A patrol robot's camera mast stands on two portals inside the body. This part is the lintel of one portal.

- It is welded onto two 25 mm square posts of 6063 aluminium, 261 mm between centres. Their outer faces are 286 mm apart.
- It carries two riveted-in levelling nuts, 115 mm either side of the middle, on a plane 25 mm above the post tops. Each has a body 11 mm in diameter that reaches 14 mm down, and a flat head of 18 mm.
- Each leveller presses or pulls with up to 300 N when an animal shoves the mast.
- Indoors of the shell, but damp.
- 200 a year.

The seat plane lies 25 mm above the posts, so a 25 mm square tube fills the height exactly and matches the posts for welding. I take 6063 like theirs, with a 2 mm wall, sawn to 286 mm so that its ends finish flush with the posts' outer faces.

The corners are rounded to 3 mm, which leaves a flat 19 mm wide: just enough for the 18 mm leveller heads. A 20 mm tube with the same corners would leave 14.

Strength does not decide the size. Each leveller stands 15.5 mm from its post's axis, so 300 N bends the tube with 4.7 N·m, about 5 MPa at the hole.

The only machining is two 11 mm holes through the top wall. The bottom wall stays whole, and the 14 mm bodies end 9 mm above it.

The model, in FreeCAD:

```python
"""Cross member. It lies along z, with one end on z = 0 and its middle on z = 143; +y is up, and the post tops lie on y = -12.5."""

import FreeCAD as App
import Part
from FreeCAD import Vector

LEVELLER_BODY = (11, 14)
PLATE = 3
TUBE, TUBE_WALL, TUBE_R = 25, 2, 2
TUB_W = 292
TUB_IN = TUB_W / 2 - PLATE
BEAM_X = 115
SIDES = (-1, 1)


def holes(shape, points, normal, d, depth):
    """Plain holes, or threads at their major diameter, into the face that looks along normal."""
    return shape.cut([Part.makeCylinder(d / 2, depth, p, -normal) for p in points])


def rounded_bar(width, depth, radius, length):
    """Solid bar along z from 0, with its long edges rounded."""
    bar = Part.makeBox(width, depth, length, Vector(-width / 2, -depth / 2, 0))
    return bar.makeFillet(radius, [e for e in bar.Edges if e.BoundBox.ZLength > length / 2])


def box_tube(width, depth, wall, length):
    """Hollow section along z from 0."""
    outer = rounded_bar(width, depth, TUBE_R + wall / 2, length)
    inner = rounded_bar(width - 2 * wall, depth - 2 * wall, TUBE_R - wall / 2, length)
    return outer.cut(inner)


member = box_tube(TUBE, TUBE, TUBE_WALL, 2 * TUB_IN)
member = holes(member, [Vector(0, TUBE / 2, TUB_IN + s * BEAM_X) for s in SIDES], Vector(0, 1, 0), LEVELLER_BODY[0], TUBE_WALL)

result = member
Part.show(result)
```
